At each end of a series battery of four AA cells, current of up to 2.2 A must pass from a cell to a 1.3 mm insulated lead. The same part has to serve at the plus end, where it touches the cell's button, and at the minus end, where a coil spring of 4.9 mm outside diameter and 0.5 mm wire is soldered to it and presses with up to 7 N. It lies on the plastic tray's end wall in a slot 9.6 mm wide and 0.5 mm deep, entered from behind, which stops 5 mm in front of the cell's axis. Lips 1.4 mm thick cover the slot's sides; the gap between them is 7.4 mm wide and runs out through the wall's front. They hold the plate, and must keep a reversed cell's flat end off the plus contact. The wall's front edge is 6.6 mm in front of the axis, and the wall is about 1.8 mm thick there. With the tray in the toy, the battery bay's floor lies 1 mm in front of that edge. The lead is soldered outside the wall and must not melt it. Each toy takes two, so 300,000 a year.

One stamping for both ends saves a tool and a chance of mixing them up. A dimple 0.9 mm high on the cell's axis does both jobs: it touches the plus button, or its 3.2 mm foot centres the spring's 3.9 mm bore. Its top stands 1.3 mm off the wall and the lips' face 1.9 mm, so the button reaches it between the lips, while a reversed cell's flat end stops 0.6 mm short.

The plate is 9.4 mm square, in 0.4 mm DC01 steel, nickel-plated for soldering and clean contact. It slides in until it meets the slot's stop. From there a tab 2.6 mm wide runs on to the wall's edge and is bent down over it, which keeps the plate from sliding back.

The tab is 4.6 mm long beyond the bend line, longer than locking alone needs. Its end carries a 1.2 mm eye, centred about 2.8 mm below the plate's back. With a 1.8 mm wall the whole eye lies past the outer face, so the joint is made in the open and the iron stays off the plastic. The bent tab reaches 0.8 mm in front of the wall's edge, which leaves 0.2 mm to the bay's floor. The wire therefore enters the eye from behind and ends in it, and solder may stand no more than 0.2 mm proud in front, or the tray will not seat.

CAD program (FreeCAD, mm):

```python
"""Cell terminal."""

import math
import FreeCAD as App
import Part
from FreeCAD import Vector

CELL_Y = 1.8
TRAY_FRONT = -4.8
RAIL_STOP = 1.6
STRIP_T, STRIP_R, STRIP_W = 0.4, 0.4, 9.4
DIMPLE_D, DIMPLE_H = 1.4, (0.9, 1.2)  # across the dimple's top; its height, of which this part uses the first value
CONTACT_END = 4.4  # from the cell's axis to the plate's rear edge
TAB_W = 2.6
EYE_TAB_L = 4.6
TAB_HOLE = 1.2


def slope(degrees):
    return math.tan(math.radians(degrees))


def rod(start, end, d, draft=0):
    """A boss, pin or hole: d across at start, widening toward end by draft (narrowing, if it is negative)."""
    way = end - start
    if draft:
        return Part.makeCone(d / 2, d / 2 + way.Length * slope(draft), way.Length, start, way)
    return Part.makeCylinder(d / 2, way.Length, start, way)


def both_sides(half):
    """An outline that is symmetric about its second axis, from its right half."""
    return [*half, *((-u, v) for u, v in half[::-1] if u)]


X, Y, Z = Vector(1, 0, 0), Vector(0, 1, 0), Vector(0, 0, 1)
TAB_ROOT, TAB_BEND = TRAY_FRONT + RAIL_STOP - CELL_Y, TRAY_FRONT - CELL_Y
BEND_L = math.pi / 2 * (STRIP_R + STRIP_T / 2)  # what the bend takes of a tab
BENT_EYE = Vector(0, TAB_BEND - STRIP_R - STRIP_T / 2, TAB_W / 2 - STRIP_R - EYE_TAB_L + BEND_L)


def strip_outline(root, half, end):
    return both_sides([(TAB_W / 2, TAB_BEND), (TAB_W / 2, root), (half, root), (half, end)])


def prism(points, way):
    return Part.Face(Part.makePolygon(points + points[:1])).extrude(way)


def contact(outline, tab, dimples, eyes):
    """As fitted, with its tab bent over the edge of the tray's wall."""
    strip = prism([Vector(x, y, 0) for x, y in outline], Z * STRIP_T)
    for x, y, high in dimples:
        strip = strip.fuse(rod(Vector(x, y, STRIP_T + high), Vector(x, y, STRIP_T), DIMPLE_D, 45))
        strip = strip.cut(rod(Vector(x, y, high), Vector(x, y, 0), DIMPLE_D, 45))

    section = [
        Vector(-TAB_W / 2, TAB_BEND, 0),
        Vector(TAB_W / 2, TAB_BEND, 0),
        Vector(TAB_W / 2, TAB_BEND, STRIP_T),
        Vector(-TAB_W / 2, TAB_BEND, STRIP_T),
    ]
    bend = Part.Face(Part.makePolygon(section + section[:1])).revolve(Vector(0, TAB_BEND, -STRIP_R), X, 90)
    leg_l = tab - BEND_L
    leg = Part.makeBox(
        TAB_W, STRIP_T, leg_l, Vector(-TAB_W / 2, TAB_BEND - STRIP_R - STRIP_T, -STRIP_R - leg_l)
    )
    strip = strip.fuse(bend).fuse(leg).removeSplitter()

    for eye in eyes:
        strip = strip.cut(rod(eye - Y * STRIP_T, eye + Y * STRIP_T, TAB_HOLE))
    return strip


result = contact(
    strip_outline(TAB_ROOT, STRIP_W / 2, CONTACT_END), EYE_TAB_L, [(0, 0, DIMPLE_H[0])], [BENT_EYE]
)
Part.show(result)
```
